A drill's motor hangs on a plate that slides in and out to slacken and tighten the belts. Design the cam that pushes this plate.

Datum is the axis of the 12 mm steel lever that turns the cam. The plate's flat face must be pushed to anywhere from 11 to 40.8 mm from this axis, against about 300 N. A separate lever then clamps one of the plate's slide rods and holds it there. The cam works in a slot 16 mm wide in the cast head. The lever has a pocket for the dog point of an M8 x 20 set screw, 3.5 mm deep, which lies 40° round from the direction in which the cam reaches farthest. Nothing may stand out of the cam's rim, as the plate runs on it.

It is turned by hand, a few times a day, dry. We need 2,000 a year.

A round disc on an off-centre bore is the simplest cam: its reach changes smoothly, and it can be turned from bar. The reach must span from 11 to 40.8 mm. With a 50 mm disc and 16 mm of throw it runs from 25 - 16 = 9 to 25 + 16 = 41 mm. More throw in the same disc would thin the wall beside the 12 mm bore, which is 3 mm now. The disc does not hold the plate by itself: at mid-reach 300 N x 16 mm = 4.8 N m turns it back, against about 300 N x 0.15 x (25 + 6) mm = 1.4 N m of friction. So the slide rod must be clamped before the cam's lever is let go.

It is 15 mm thick and has 0.5 mm on each side in the slot. The screw's hole points at the bore, 40° from the line of greatest reach. The outer part is drilled 9 mm, and the M8 thread starts 21 mm from the bore's axis. With its dog in the pocket, the screw ends about 12 mm below the rim, so the plate runs on a surface that only a 9 mm hole breaks.

The material is free-cutting steel 11SMnPb30 from 55 mm bar, drilled and reamed in a jig, and blackened.

CAD program (OpenSCAD, mm):

```openscad
// Tension cam. The origin is the disc's centre on one face; the lever's axis is at x = -16, and the cam reaches farthest toward +x.

$fn = 96;

CAM_D = 50;
CAM_THROW = 16;
CAM_T = 15;
TENSION_D = 12;
CAM_SCREW_TURN = 40;
CAM_AXIS = [-CAM_THROW, 0, CAM_T / 2];
CAM_CHAMFER = 0.5;
eps = 0.01;

module cam() {
    hull() {
        cylinder(d = CAM_D - 2 * CAM_CHAMFER, h = CAM_T);
        translate([0, 0, CAM_CHAMFER])
            cylinder(d = CAM_D, h = CAM_T - 2 * CAM_CHAMFER);
    }
}

module bore() {
    translate([-CAM_THROW, 0, -eps])
        cylinder(d = TENSION_D, h = CAM_T + 2 * eps);
}

// the clamp screw's thread breaks into the bore, with a clearance hole outside it
module clamp_screw() {
    translate(CAM_AXIS)
        rotate([0, 90, CAM_SCREW_TURN]) {
            translate([0, 0, 4])
                cylinder(d = 8, h = 17 + eps);
            translate([0, 0, 21])
                cylinder(d = 9, h = 17.5);
        }
}

difference() {
    cam();
    bore();
    clamp_screw();
}
```
